We need the straight link between shoulder and elbow of a six-axis robot arm, 1,500 a year.

Each end stands in an aluminium collar: a socket of 87.3 mm bore, 26.5 mm deep, whose floor is a ring with a 72 mm hole. Take the shoulder-side floor as datum; the elbow-side floor faces it at 264 mm.

On an 80.4 mm circle, each floor has holes for four M2.5 screws at 45, 135, 225 and 315°. The screws reach 5 mm past the floor and draw the collar home while adhesive cures. At 0° on the same circle a 3 mm hole runs right through the floor, which is 10 mm thick. It takes a 3 mm spring pin, 10 mm long, that is first driven 5 mm into the link. Both pins lie on one line, which keeps the two joint axes parallel.

The worst load is a joint's peak torque, 207 N m, as bending or as twist. Four wires run through the middle. The surroundings are indoor, with coolant mist.

The link needs stiffness, little weight and two square ends, so I start from extruded 6061-T6 tube and turn it to 87 mm across and 264 mm long. That leaves 0.15 mm all round for adhesive, which sees only 0.7 MPa when 207 N m twists the tube.

Bending doesn't set the wall. At 6 mm the section modulus is 28,900 mm³, and 207 N m gives 7 MPa in the plain tube. The end faces set it: a 3 mm pin hole on the 80.4 mm circle leaves 1.2 mm of metal inside and 1.8 mm outside. A 3 mm wall would have no room for it.

Each end gets four M2.5 threads, 6 mm deep for screws that reach 5, and one pin hole 5 mm deep. The pin holes share one angle, so the tube itself aligns the collars. Outer edges are chamfered 0.8 mm to enter the sockets. The outside is painted, with the bonded ends masked.

The part in FreeCAD (millimetres):

```python
"""Upper tube."""

import FreeCAD as App
import Part
from FreeCAD import Vector
import math

UPPER_ARM = 408
PITCH = {2.5: 0.45, 3: 0.5, 4: 0.7, 6: 1, 8: 1.25}

# coupling
PORT_RIM = 68.5
RECESS = 6.5
FLOOR = PORT_RIM - RECESS

UPPER_TUBE_R, UPPER_TUBE_WALL = 43.5, 6
LINK_PIN = (3, 10)
TUBE_SCREW, TUBE_SCREW_SUNK, TUBE_SCREW_ANGLES = (2.5, 12), 3, (45, 135, 225, 315)  # draw the upper tube square onto its collars
TUBE_BOLT_R = 40.2
COLLAR_SEAT = 10


def spot(radius, angle, z):
    """A place round the axis."""
    a = math.radians(angle)
    return Vector(radius * math.cos(a), radius * math.sin(a), z)


def circle_of(radius, angles, z):
    return [spot(radius, angle, z) for angle in angles]


def drilled(shape, places, d, depth, direction):
    return shape.cut([Part.makeCylinder(d / 2, depth, place, direction) for place in places])


def core_depth(d, depth):
    return depth + 2 * PITCH[d]


def tapped(shape, places, d, depth, direction):
    shape = drilled(shape, places, d, depth, direction)
    return drilled(shape, places, d - PITCH[d], core_depth(d, depth), direction)


UPPER_TUBE_FROM = FLOOR + COLLAR_SEAT
UPPER_TUBE_LENGTH = UPPER_ARM - 2 * UPPER_TUBE_FROM
TUBE_THREAD = TUBE_SCREW[1] + TUBE_SCREW_SUNK - COLLAR_SEAT + 1

tube = Part.makeCylinder(UPPER_TUBE_R, UPPER_TUBE_LENGTH)
rims = [e for e in tube.Edges if isinstance(e.Curve, Part.Circle)]
tube = tube.makeChamfer(0.8, rims)
tube = tube.cut(Part.makeCylinder(UPPER_TUBE_R - UPPER_TUBE_WALL, UPPER_TUBE_LENGTH + 2, Vector(0, 0, -1)))

for z, inward in ((0, Vector(0, 0, 1)), (UPPER_TUBE_LENGTH, Vector(0, 0, -1))):
    tube = tapped(tube, circle_of(TUBE_BOLT_R, TUBE_SCREW_ANGLES, z), TUBE_SCREW[0], TUBE_THREAD, inward)
    tube = drilled(tube, [spot(TUBE_BOLT_R, 0, z)], LINK_PIN[0], LINK_PIN[1] / 2, inward)

result = tube
Part.show(result)
```
